This part turns with the focus wheel of a binocular and drives a spindle along the hinge axis. The wheel, 22 mm wide with a 16 mm bore, is fixed round it.

From the wheel's mid-plane: two fixed hollow brass pins point inward, with noses of 12.96 diameter that end 9 mm each side. They are your bearings. The hinge nuts on them start at 13.8 mm. Endwise play is taken up by washers of 10.6 x 12.8: a plain one 0.5 thick in front, a wave washer working at 0.5 behind.

The spindle has a 10 mm three-start thread, 2 pitch, 6 lead, 0.8 deep, longer than you need. At infinity focus a 10 mm washer on its tip faces back from 6 mm in front of the mid-plane; it must stop the spindle after 5.5 mm of backward travel. A forced wheel, 0.6 N m, loads the thread with about 350 N. Make 50,000 a year.

Brass runs well on an anodised spindle and, greased, well enough on the brass pins at the speed of a finger, and an automatic lathe turns it quickly from bar. All the bores share one axis, so thread and bearings stay in line.

The nut is 26.8 long, which leaves 0.4 mm to each hinge nut. A 13 mm journal at each end is 4.9 deep and runs 4.4 mm on its nose, with a 1.5 mm wall round it. The washers lie at the bottoms of the journals, 0.5 mm beyond the noses, so they are captive.

The thread is 9 mm long, from 0.5 mm in front of the mid-plane to 8.5 behind. Ahead of it a 10.6 bore lets the spindle's washer in. The washer meets the thread's front face after 6 - 0.5 = 5.5 mm, so the stop needs no extra piece. The outside is knurled to key the wheel.

The part in FreeCAD (millimetres):

```python
"""Focus nut. Knurled, but drawn plain, with the wheel moulded over it; it runs on the noses of the hinge pins, with a washer at the bottom of each journal.

The wheel's mid-plane is at z = 31, and Z points back.
"""

from math import radians, tan

import FreeCAD as App
import Part
from FreeCAD import Vector

CENTRE = 31
NUT_SEAT = 14.2
WASHER_T = 0.5
NOSE_D = 13
NOSE_END = 22
HINGE_NUT_H = 3
THRUST = NOSE_END + WASHER_T
NUT_D, NUT_FRONT, NUT_THREAD = 16, NUT_SEAT + HINGE_NUT_H + 0.4, (30.5, 2 * CENTRE - THRUST)
THRUST_BORE = 10.6
SPINDLE_D = 10
PITCH, STARTS, GROOVE_DEPTH, GROOVE_TIP, GROOVE_ANGLE = 2, 3, 0.8, 0.8, 30  # quick thread of the spindle
LEAD, CREST_PLAY = PITCH * STARTS, 0.1


def rear(z):
    return 2 * CENTRE - z


def profile(*points):
    """Half section of a round piece, from (radius, z) corners."""
    corners = [Vector(r, 0, z) for r, z in points]
    return Part.makePolygon(corners + corners[:1])


def steps(*rows):
    """Corners of a stepped shaft or bore, from (diameter, from, to) rows."""
    return [(d / 2, z) for d, *ends in rows for z in ends]


def core(d):
    """Bore of a nut with the quick thread."""
    return d + 2 * CREST_PLAY - 2 * GROOVE_DEPTH


def cut_quick_thread(body, d, start, end, inside=False):
    """Cuts the stub trapezoidal grooves; on the X axis those of a screw lie at whole pitches, those of a nut between."""
    root, rise = (d / 2 + CREST_PLAY, -1) if inside else (d / 2 - GROOVE_DEPTH, 1)
    tip, mouth = GROOVE_TIP / 2, GROOVE_TIP / 2 + tan(radians(GROOVE_ANGLE / 2))
    turns = int((end - start) // LEAD) + 2
    helix = Part.makeLongHelix(LEAD, turns * LEAD, root, 0)
    section = profile((root, -tip), (root + rise, -mouth), (root + rise, mouth), (root, tip))
    sweep = Part.Wire(helix.Edges).makePipeShell([section], True, True, 1)
    groove = Part.makeSolid(sweep.Shells[0])
    first = int((start - LEAD) // PITCH)
    for k in range(first, first + STARTS):
        body = body.cut(groove.translated(Vector(0, 0, (k + inside / 2) * PITCH)))
    return body


(a, b), end = NUT_THREAD, rear(NUT_FRONT)
half = profile(
    *steps(
        (NUT_D, NUT_FRONT, end),
        (NOSE_D, end, b),
        (core(SPINDLE_D), b, a),
        (THRUST_BORE, a, THRUST),
        (NOSE_D, THRUST, NUT_FRONT),
    )
)
turned = Part.Face(half).revolve(Vector(0, 0, 0), Vector(0, 0, 1), 360)
nut = Part.makeSolid(turned.Shells[0])

result = cut_quick_thread(nut, SPINDLE_D, a, b, inside=True)
Part.show(result)
```
